An arm weighing about a gram swings on this part, through 55° at most and 30° of that in a twentieth of a second. Each robot has two arms, which makes 40 parts a year.

Datum: the outer face of the fork's first ear. The ear is 0.9 mm thick, then comes a gap of 3.2 mm, then a second ear of 0.9 mm. Both ears have a 1.25 mm hole, and the first is countersunk to 1.85 mm at the datum face. In the gap sits the arm's tongue, 3.0 mm wide, with a low-friction bore of 1.26 mm that must turn freely.

The part goes in from the datum side once the arm is in place. It must stay put in the ears, and nothing that holds it there may get into the bore. Outside the second ear there is free space. The tongue presses on it with up to 15 N.

With 15 N on the tongue, each ear carries 7.5 N. Bending in the middle is about 7.5 x 1.3 = 10 N mm, which is 57 MPa in a 1.2 mm wire. Mild steel takes that easily, and 1.2 mm leaves 0.06 mm of play in the tongue's bore.

The part is a straight length of steel wire with a small head upset on one end, then blackened. The head is 2.0 mm across and 0.5 mm thick, so it covers the countersink. That allows a fit without glue in the bearing: the pin goes in dry, the arm is tried, and then only the head's underside is glued, in the countersink.

The shank is 7.7 mm long, so it crosses the 5.0 mm fork and stands 2.7 mm out of the far ear. Its tip has a 0.3 mm chamfer to find the tongue and the second ear.

CAD program (build123d, mm):

```python
"""Shoulder pin. It goes in dry. Only the underside of its head is glued, in the ear's countersink, so that no glue passes through the bearing."""

from build123d import *

LEAD_IN = 0.3  # chamfer on the tip and on the head's outer rim
FORK_WIDTH = 5.0
PIN = 1.2
SHOULDER_PIN_PROUD = 2.7
PIN_HEAD, PIN_HEAD_THICK = 2.0, 0.5  # the head lies on the datum face, outside the first ear
SHOULDER_PIN = FORK_WIDTH + SHOULDER_PIN_PROUD
ON_BASE = (Align.CENTER, Align.CENTER, Align.MIN)

with BuildPart() as pin:
    Cylinder(PIN / 2, SHOULDER_PIN, align=ON_BASE)
    with BuildSketch():
        Circle(PIN_HEAD / 2)
    extrude(amount=-PIN_HEAD_THICK)
    ends = pin.edges().sort_by(Axis.Z)
    chamfer([ends[0], ends[-1]], LEAD_IN)

result = pin.part
```
